Camera and lamp of our pipe crawler need a watertight housing on the front plate. Depths count forward from that plate, heights from the ground; x is from the centre line.

The plate is 44 wide and 88 high at its top, with M3 threads at x ±18.5, heights 37.5 and 79.5. A cooling block on it, 26.8 wide, from height 35.1 to 50.5, stands 9.6 forward and enters the housing.

Inside go, from behind:
- camera: board 20 x 12, front at depth 8, M2 screws at x ±7.5, height 73; lens 8 across and 8 long, at height 73, behind an 8 x 1 glass
- lamp board: 26.2 wide, heights 35.4 to 66.1, front at depth 12, M2 screws at x ±9, height 62.5; LEDs over about 19 x 14, centred at height 47.25
- clear window: 26.6 x 24.1 x 2, from height 35.2

The wheels reach 30 forward and should meet obstacles first. 200 a year.

Everything is loaded from behind, so the inside is a staircase. The camera room ends at a depth of 8 mm, the lamp room at 12 and the window's recess at 15.5. Each part lands on its own step, and the only openings in front are the lamp's, 24 x 19.5 mm, and a 5 mm camera port.

The outside is 31 mm wide and 18.5 mm deep, well behind the wheels' front. The rooms are 27 mm wide, which leaves 2 mm walls, fits the parts and centres the housing on the cooling block with 0.1 mm of play a side. The lens bore stops at 17.3 mm, so the glass has a 1.2 mm wall to seat on. The M2 threads are blind.

A 3 mm flange of 44 x 53 mm takes the four M3 screws outside the walls. The upper corners are bevelled, inside and out.

I mill it from 6061-T6: the outside first, then gripped by the nose and hollowed from the back. Pocket corners of 3.2 mm admit a 6 mm cutter.

The model, in CadQuery:

```python
"""Nose housing. The flange's back on z = 0; y is the height above the floor."""

import cadquery as cq

CORE = {2: 1.6, 3: 2.5, 4: 3.3}
CLEAR = {2: 2.2, 3: 3.4, 4: 4.5, 5: 5.5}
BODY_W = 50
SIDE_T = 3
FRAME_W = BODY_W - 2 * SIDE_T
POCKET_R = 3.2
NOSE_W, NOSE_Z, NOSE_DEPTH, NOSE_R, NOSE_BEVEL, NOSE_EDGE = 31, (33, 84), 18.5, 4, 7, 0.5
FLANGE_W, FLANGE_Z, FLANGE_T, FLANGE_R = FRAME_W, (33, 86), 3, 3
NOSE_SCREWS = [(x, z) for x in (-18.5, 18.5) for z in (37.5, 79.5)]
OPENING_W, OPENING_Z, OPENING_R = 24, (37.5, 57), 3.5
NOSE_WALL = 2
WINDOW_SEAT = 15.5
WINDOW_TOP = 59.5
ROOM_W, ROOM_Z = NOSE_W - 2 * NOSE_WALL, (NOSE_Z[0] + NOSE_WALL, NOSE_Z[1] - NOSE_WALL)
LAMP_SEAT = 12
LAMP_TOP = 66.5
LAMP_SCREWS = [(x, 62.5) for x in (-9, 9)]
CAMERA_Z = 73
CAMERA_SEAT = 8
CAMERA_SCREWS = [(x, CAMERA_Z) for x in (-7.5, 7.5)]
LENS_BORE = 8.2
GLASS_SEAT = 17.3
PORT_D = 5
M2_TAP, M2_DRILL = 4.5, 5.2


def bore(places, seat, d, depth):
    """Cylinders that go up from z = seat at each of the places."""
    return cq.Workplane("XY", origin=(0, 0, seat)).pushPoints(places).circle(d / 2).extrude(depth)


def block(width, span, height):
    """A plain block, centred in x, from span[0] to span[1] in y."""
    return (cq.Workplane("XY", origin=(0, sum(span) / 2, 0))
            .rect(width, span[1] - span[0]).extrude(height))


def panel(width, span, radius, height):
    """A block with rounded corners."""
    return block(width, span, height).edges("|Z").fillet(radius)


def bevelled(width, span, bevel, radius, height):
    """A panel whose upper corners are cut off at 45 degrees."""
    return (block(width, span, height)
            .edges("|Z").edges(">Y").chamfer(bevel)
            .edges("|Z").fillet(radius))


def nose_rooms():
    """The pockets for camera, lamp board and window."""
    return [bevelled(ROOM_W, ROOM_Z, NOSE_BEVEL - NOSE_WALL * (2 - 2 ** 0.5), POCKET_R, CAMERA_SEAT),
            panel(ROOM_W, (ROOM_Z[0], LAMP_TOP), POCKET_R, LAMP_SEAT),
            panel(ROOM_W, (ROOM_Z[0], WINDOW_TOP), POCKET_R, WINDOW_SEAT)]


part = panel(FLANGE_W, FLANGE_Z, FLANGE_R, FLANGE_T)
part = part.union(bevelled(NOSE_W, NOSE_Z, NOSE_BEVEL, NOSE_R, NOSE_DEPTH))
for room in nose_rooms():
    part = part.cut(room)
part = part.cut(panel(OPENING_W, OPENING_Z, OPENING_R, NOSE_DEPTH))
part = part.faces(">Z").edges().chamfer(NOSE_EDGE)

part = part.cut(bore([(0, CAMERA_Z)], 0, LENS_BORE, GLASS_SEAT))
part = part.cut(bore([(0, CAMERA_Z)], 0, PORT_D, NOSE_DEPTH))
part = part.cut(bore(NOSE_SCREWS, 0, CLEAR[3], FLANGE_T))
for places, seat in ((LAMP_SCREWS, LAMP_SEAT), (CAMERA_SCREWS, CAMERA_SEAT)):
    # a blind thread at each place, with its core hole
    part = part.cut(bore(places, seat, 2, M2_TAP))
    part = part.cut(bore(places, seat, CORE[2], M2_DRILL))

result = part
```
